Between two pulleys 87 mm apart in a robot's wrist, a toothed idler presses on a short belt from inside, and this part carries the idler and lets a fitter adjust it. The idler has a 15 mm bore, an inner ring 19 mm across and a width of 10 mm; it must run from 4.5 to 14.5 mm above a machined floor that has one M5 thread. A cover leaves 23.5 mm above that floor. The belt needs only about a millimetre of take-up, set once with hand tools and then locked, and its pull changes by some 73 N at peak torque. One per robot, 1,500 a year.

A slide would need two screws and a slot, and there is only one thread. An eccentric does it with one: the screw passes 3 mm off the journal's axis, so turning the piece moves the idler, and tightening the screw locks it.

The 3 mm is near the limit. A 5.5 mm hole at that offset leaves 7.5 − 3 − 2.75 = 1.75 mm of wall in the 15 mm journal, and the 8.5 mm screw head just stays within the journal's outline.

A foot 18 mm across and 4.5 mm high lifts the idler to the belt's plane and touches only its inner ring. Above the idler, two flats 13 mm apart and 2.5 mm high take a spanner. The whole is 17 mm high; with a 5 mm screw head it stays 1.5 mm under the cover.

I turn it from C45 bar, mill the flats and the hole, and grind the journal for the bearing.

The part in CadQuery (millimetres):

```python
"""Tensioner."""

import cadquery as cq

CLEARANCE = {3: 3.4, 4: 4.5, 5: 5.5, 6: 6.6, 8: 9, 10: 11, 12: 13.5}


def journal(d):
    """A ground seat, k5."""
    return d + (0.01 if d > 18 else 0.005)


IDLER = (15, 19, 10)
ECCENTRIC = 3
TENSIONER_FOOT, TENSIONER_HIGH, TENSIONER_FLATS = 4.5, 17, 13
TENSIONER_PROFILE = [
    (0, 0),
    (IDLER[1] / 2 - 0.5, 0),
    (IDLER[1] / 2 - 0.5, TENSIONER_FOOT),
    (journal(IDLER[0]) / 2, TENSIONER_FOOT),
    (journal(IDLER[0]) / 2, TENSIONER_HIGH - 0.4),
    (IDLER[0] / 2 - 0.4, TENSIONER_HIGH),
    (0, TENSIONER_HIGH),
]
TENSIONER_CUTS = (
    cq.Workplane("XY", origin=(0, 0, TENSIONER_FOOT + IDLER[2]))
    .pushPoints([(0, s * (TENSIONER_FLATS / 2 + 4)) for s in (-1, 1)])
    .rect(22, 8)
    .extrude(TENSIONER_HIGH - TENSIONER_FOOT - IDLER[2])
)
TENSIONER_HOLE = (
    cq.Workplane("XY")
    .center(-ECCENTRIC, 0)
    .circle(CLEARANCE[5] / 2)
    .extrude(TENSIONER_HIGH)
)

result = (
    cq.Workplane("XZ")
    .polyline(TENSIONER_PROFILE)
    .close()
    .revolve(360, (0, 0, 0), (0, 1, 0))
    .cut(TENSIONER_CUTS)
    .cut(TENSIONER_HOLE)
)
```
